This hollow shaft turns at up to 2,000 rpm in a robot joint and passes 4.2 N m, at peak 5.4 N m, from a motor to a gear. From its gear end, in mm, it carries: a wave generator with a 24.98 bore (0 to 16.5); a 6805 bearing, 25 x 37 x 7 (16.5 to 23.5); a magnet ring of 38.08 bore, to be glued (31.5 to 51.5); a spring compressed to 3 and a brake disc of 28.2 bore (57 to 61.5), held by a 28 mm DIN 471 circlip; a second 6805 (65.3 to 72.3); and an encoder ring of 24 bore, also to be glued (75.3 to 77.8). An 18 mm wire tube runs through it, guided at the encoder end by an 18 x 20 x 10 bush. The second bearing goes on when the shaft already hangs in the first, so no press force is allowed there. The gear's thrust reaches about 270 N. A hundred are needed a year.

Strength is no problem: in the front journal, 25 mm outside and 19.5 mm inside, the peak of 5.4 N m gives about 2.8 MPa. Accurate seats on a thin wall decide, so I take 42CrMo4, drilled through, turned in two chuckings and ground on the journals.

The diameters step down from the middle to both ends, so every piece slides on from its own side. A 41 mm collar stops the magnets on their 38 mm seat. The brake runs on 27.95 mm, with a 26.6 mm groove for the circlip.

The front journal is 25.01 mm, a press fit for generator and bearing. The rear one is 24.98 mm: the bearing slides on by hand and is held by retaining compound. The encoder ring sits on 23.97 mm, against a shoulder.

The 19.5 mm bore leaves 0.75 mm round the wire tube. At the encoder end it opens to 19.99 mm for the bush, and the wall there is still 2 mm.

The part in build123d (millimetres):

```python
"""Base rotor shaft. Its gear end lies at z = -25, and its encoder end at z = 52.8."""

from dataclasses import dataclass
from functools import cache
from build123d import *

LEAD_IN = 0.5
SLIP = 0.03
SEAT_PRESS = 0.01
BONDED_JOURNAL = 0.02  # ground so far under its bearing's bore, for retaining compound
BAND_STRETCH = 0.02


@dataclass(frozen=True)
class Size:
    """One size of joint. Z is its axis, with the cap up and the output down; its port opens along +X at z = 0."""

    name: str
    d: float  # housing
    out: float  # centre to the output seam
    port: float  # centre to the port's face
    wall: float
    blend: float  # between port and barrel
    rim: float  # height of the slanted rim on the axis
    top: float  # crown of the cap
    band: tuple  # seam band: width, thickness
    spigot: float
    seam: tuple  # seam screws: thread, count, length; locating pin
    seal: tuple  # bore, outside, width
    cross: tuple  # crossed roller bearing: bore, inner ring, outside, width
    cross_circle: float  # the screws of its outer ring
    flange: tuple  # screws: thread, circle
    gear: tuple  # catalogue size, circular spline: outside, width; length; cup
    gear_screws: tuple  # thread, circle
    boss: tuple  # flexspline boss: outside, thickness, thread, circle
    boss_pins: tuple  # its two dowels: diameter, circle
    ball: tuple  # sealed rotor bearing: name, bore, inner ring, outside, width
    stator: tuple  # outside, bore, stack, end winding
    circlip: tuple  # DIN 471: groove, thickness
    rotor_bore: float
    tube: tuple  # wire tube: outside, bore
    brake_r: float
    star_arm: float  # width of the brake star's arms, taken on the axis
    post_r: float
    board_d: float
    window: tuple  # cable window: diameter, height
    torque: tuple  # N m: motor, joint rated, joint peak
    speed: float
    amps: float  # rms in a phase, at peak torque and 80% through the gear
    kv: float  # the winding: rpm for each volt of crest between two leads
    lead_d: float  # a phase lead
    brake_spring: float  # N; the star then slips at three times what arm and payload drive back through the gear
    grams: tuple  # gear, crossed roller bearing, motor

    r = property(lambda j: j.d / 2)
    inner_r = property(lambda j: j.r - j.wall)
    play = property(lambda j: 0.08 if j.spigot > 80 else 0.06)
    band_bore = property(lambda j: round((j.d - 2 * j.band[1]) * (1 - BAND_STRETCH)))
    spigot_bore = property(lambda j: j.spigot - 4 * j.seam[0])
    mouth_z = property(lambda j: -j.out + 1 + j.seal[2])
    cross_z = property(lambda j: j.mouth_z + j.cross[3])
    spline_z = property(lambda j: j.cover_z - j.gear[2])
    cover_z = property(lambda j: j.cross_z + j.gear[3])
    front_z = property(lambda j: j.cover_z + 2.5)
    cover_top = property(lambda j: j.front_z + j.ball[4])
    stack_z = property(lambda j: j.cover_top + 1 + j.stator[3])
    seat_z = property(lambda j: j.stack_z + j.stator[2] + 0.5)
    star_z = property(lambda j: j.seat_z + j.stator[3] + 1)
    deck_z = property(lambda j: j.star_z + STAR_T + 3)
    rear_z = property(lambda j: j.deck_z + 0.8)
    deck_top = property(lambda j: j.deck_z + PLATE_T)
    hub_top = property(lambda j: j.rear_z + j.ball[4] + PRELOAD_T + 1.5)
    ring_z = property(lambda j: (j.hub_top + 0.5, j.hub_top + 1 + RING_T))
    ring_d = property(lambda j: j.ball[3] + 6)
    spacers = property(lambda j: (15 if j.heavy else 12, 8))  # under and over the drive board
    board_z = property(lambda j: j.deck_top + j.spacers[0])
    boss_z = property(lambda j: j.board_z + BOARD_T + j.spacers[1])
    plate_r = property(lambda j: (j.stator[0] / 2 + j.inner_r) / 2)
    heavy = property(lambda j: j.amps > CONTACT_AMPS)
    bus_wires = property(lambda j: 3 if j.heavy else 2)  # wires and contacts to a pole: 25.5 A for the arm's 20, 17 A for the wrists' 13.5
    shaft_bore = property(lambda j: j.tube[0] + 1.5)
    tube_seat = property(lambda j: j.tube[0] - 1)
    journals = property(lambda j: (j.ball[1] + SEAT_PRESS, j.ball[1] - BONDED_JOURNAL))  # front, rear
    ring_seat = property(lambda j: j.ball[1] - 1)
    pilot_top = property(lambda j: j.cross_z + 3)
    brake_seat = property(lambda j: j.ball[1] + 3)
    clamp_circle = property(lambda j: j.ball[3] + 10)
    port_depth = property(lambda j: j.band[0] + 0.5)
    seam_z = property(lambda j: (1 - j.band[0]) / 2)
    dish_z = property(lambda j: -j.out + j.seam_z + j.seam[0] / 2 + 1)


LARGE = Size("Base", d=150, out=82, port=94, wall=4, blend=11, rim=60, top=95, band=(14, 3), spigot=132, seam=(5, 8, 16, 4),
             seal=(120, 138, 6), cross=(26, 96, 126, 24), cross_circle=112, flange=(8, 76), gear=(32, 110, 14, 40, 82), gear_screws=(5, 100), boss=(52, 6, 8, 40), boss_pins=(5, 45),
             ball=(6805, 25, 28.8, 37, 7), stator=(129, 80, 20, 7), circlip=(26.6, 1.5), rotor_bore=38, tube=(18, 15),
             brake_r=44, star_arm=13, post_r=58, board_d=132, window=(25, 45), torque=(4.2, 330, 433), speed=120, amps=22, kv=47, lead_d=2.4, brake_spring=900, grams=(890, 1500, 1250))
CONTACT_AMPS = 8.5  # what a Micro-Fit contact bears
STAR_T = 1.5
SPRING_H = 3
PLATE_T = 5
RING_T = 2.5
BOARD_T = 1.6
PRELOAD_T = 1
TUBE_BUSH_L = 10


def half_section(*corners):
    """A sketch in the XZ plane through corners (r, z), to revolve about Z. A third number chamfers its corner."""
    points = []
    for k, (r, z, *chamfer) in enumerate(corners):
        here = Vector(r, z)
        neighbours = (corners[k - 1], corners[(k + 1) % len(corners)])
        points += [here + (Vector(*n[:2]) - here).normalized() * chamfer[0] for n in neighbours] if chamfer else [here]
    with BuildSketch(Plane.XZ) as sketch:
        Polygon(*points, align=None)
    return sketch.sketch


def snap_z(j):
    return j.star_z + STAR_T


@cache
def make_rotor_shaft(j, stock=0):
    """Its journals are ground, the front one to k5 and the rear one to a slip fit; `stock` is what the lathe leaves on them."""
    bore, seat, rotor, top = j.shaft_bore / 2, (j.brake_seat - 0.05) / 2, j.rotor_bore / 2, j.ring_z[0] + RING_T
    front, rear = ((d + stock) / 2 for d in j.journals)
    groove, wide, shoulder = j.circlip[0] / 2, j.circlip[1] + 0.1, j.star_z - SPRING_H
    ring_seat, bush = (j.ring_seat - SLIP) / 2, (j.tube[0] + 2 - SEAT_PRESS) / 2
    with BuildPart() as part:
        revolve(half_section((bore, j.spline_z), (front, j.spline_z, LEAD_IN), (front, j.cover_top), (seat, j.cover_top), (seat, j.stack_z - 2),
                             (rotor + 1.5, j.stack_z - 2), (rotor + 1.5, j.stack_z), (rotor, j.stack_z), (rotor, shoulder, LEAD_IN), (seat, shoulder),
                             (seat, snap_z(j)), (groove, snap_z(j)), (groove, snap_z(j) + wide), (seat, snap_z(j) + wide),
                             (seat, j.rear_z), (rear, j.rear_z), (rear, j.ring_z[0]), (ring_seat, j.ring_z[0]), (ring_seat, top, 0.2),
                             (bush, top), (bush, top - TUBE_BUSH_L), (bore, top - TUBE_BUSH_L)), Axis.Z)
    return part.part


result = make_rotor_shaft(LARGE)
```
